Two taper roller bearings share a 20 mm shaft in a robot's wrist, back to back. Their outer rings are fixed, and their inner rings are clamped together by a screw at the shaft's end. Something between the inner rings has to set the preload.

- The inner rings' facing ends are 10 mm apart, nominally; each pair differs by some hundredths.
- The bearings are 32004, 20 × 42 × 15 mm. What lies against those end faces may reach 25 mm diameter at most. Beyond that lie the rollers and their cage.
- Retaining rings between the outer rings leave 36.3 mm free.
- The shaft measures 20.012 mm.
- Clamping force up to 30 kN; the part turns with the shaft, in grease.
- 1,200 a year.

A plain ring does it, provided its length can be matched to each pair. If it is too long the bearings have play, and if too short they are crushed. So it is parted off overlong and its ends are ground to the length that the measured pair needs, close to 10 mm. The screw can then be tightened fully, with no feel for preload.

The outside is 24.5 mm, which stays within 25 mm even when the ring sits off centre. At 27 mm it would be 2 mm more than the bearings allow, and could rub on their cages. The bore is 20.2 mm: it slides freely over the ground shaft and needs no centring. With the outside at 24.5 mm, that leaves π/4 × (24.5² − 20.2²) = 151 mm² of ring, so 30 kN presses it with 199 MPa. Quenched and tempered 42CrMo4 tube takes that without settling, which would lose the preload. The edges have no chamfer, to keep the whole end face bearing.

The part in build123d (millimetres):

```python
"""Cross spacer."""

import math
from typing import NamedTuple
from build123d import *

TAP_DRILL = {3: 2.5, 4: 3.3, 5: 4.2, 6: 5, 8: 6.8, 10: 8.5, 12: 10.2, 16: 14, 20: 17.5, 24: 21}


def cone_spacer(bearing, low, high, lead=0):
    """The ring between two taper cones. It is ground to the length that gives their preload, so that they can be clamped solid."""
    return Turned(low, [(bearing[0] + 7, high)], [(bearing[0] + 2 * WIDE_SLIP, high)], lead)


class Turned(NamedTuple):
    """A stepped round piece along z from start: (diameter, where that step ends), outside and inside."""
    start: float
    outside: list
    inside: list = []
    lead: float = 0.5


CROSS_BEARING = (20, 42, 15)
WIDE_SLIP = 0.1
CROSS_SEAT = 47
CROSS_CUPS = (CROSS_SEAT + CROSS_BEARING[2], 72)
CROSS_SPACER_D = 24.5  # the rollers and cages begin beyond 25
CROSS_SPACER = cone_spacer(CROSS_BEARING, *CROSS_CUPS)._replace(outside=[(CROSS_SPACER_D, CROSS_CUPS[1])])


def outline(corners, plane=Plane.XZ):
    """A polygon of corners (u, v) or (u, v, fillet radius)."""
    ends = []
    for before, here, after in zip(corners[-1:] + corners[:-1], corners, corners[1:] + corners[:1]):
        p = Vector(*here[:2])
        if len(here) == 2:
            ends.append([p])
            continue
        a, b = (Vector(*before[:2]) - p).normalized(), (Vector(*after[:2]) - p).normalized()
        half = math.acos(a.dot(b)) / 2
        run = here[2] / math.tan(half)
        ends.append([p + a * run, p + (a + b).normalized() * (here[2] / math.sin(half) - here[2]), p + b * run])
    return closed(ends, plane)


def closed(stretches, plane=Plane.XY):
    """A face bounded by points and three-point arcs, with straight lines between them."""
    edges = []
    for here, after in zip(stretches, stretches[1:] + stretches[:1]):
        if len(here) == 3:
            edges.append(Edge.make_three_point_arc(*here))
        if (Vector(here[-1]) - Vector(after[0])).length > 1e-6:
            edges.append(Edge.make_line(here[-1], after[0]))
    face = Face(Wire(edges))
    return plane.location * (face if face.normal_at().Z > 0 else -face)


def spun(corners, plane=Plane.XY):
    """The solid that corners (radius, height) sweep about a plane's normal."""
    with BuildPart() as body:
        revolve(outline(corners), axis=Axis.Z)
    return plane.location * body.part


def drill(*patterns):
    for holes in patterns:
        steps = [holes.sink] * bool(holes.sink[0]) + ([(holes.d, holes.thread), (TAP_DRILL[holes.d], holes.depth)] if 0 < holes.thread < holes.depth else [(holes.d, holes.depth)])
        tool = spun(bore_corners(steps, 0))
        with Locations(*holes.places()):
            add(tool, mode=Mode.SUBTRACT)


def bore_corners(steps, lead):
    corners, top = [(0, 0)] + [(steps[0][0] / 2 + lead, 0)] * bool(lead), lead
    for d, depth in steps:
        corners += [(d / 2, -top), (d / 2, -depth)]
        top = depth
    return corners + [(0, -top)]


def contour(shape, side):
    """(radius, z) along the outside (side 1) or the bore (side -1) of a turned piece. Each corner that looks to an end has a lead-in."""
    steps = shape.outside if side > 0 else shape.inside
    sizes, points, low = [side * d for d, _ in steps], [], shape.start
    for k, (d, high) in enumerate(steps):
        first, last = (d > 0 and all(s < sizes[k] - 2 * shape.lead for s in others) for others in (sizes[:k], sizes[k + 1:]))
        points += [(d / 2 - side * shape.lead, low), (d / 2, low + shape.lead)] if first else [(d / 2, low)]
        points += [(d / 2, high - shape.lead), (d / 2 - side * shape.lead, high)] if last else [(d / 2, high)]
        low = high
    return points or [(0, shape.start), (0, shape.outside[-1][1])]


def half_section(shape):
    return outline(list(dict.fromkeys(contour(shape, 1) + contour(shape, -1)[::-1])))


def turned(shape, *holes):
    with BuildPart() as piece:
        revolve(half_section(shape), axis=Axis.Z)
        drill(*holes)
    return piece.part


result = turned(CROSS_SPACER)
```
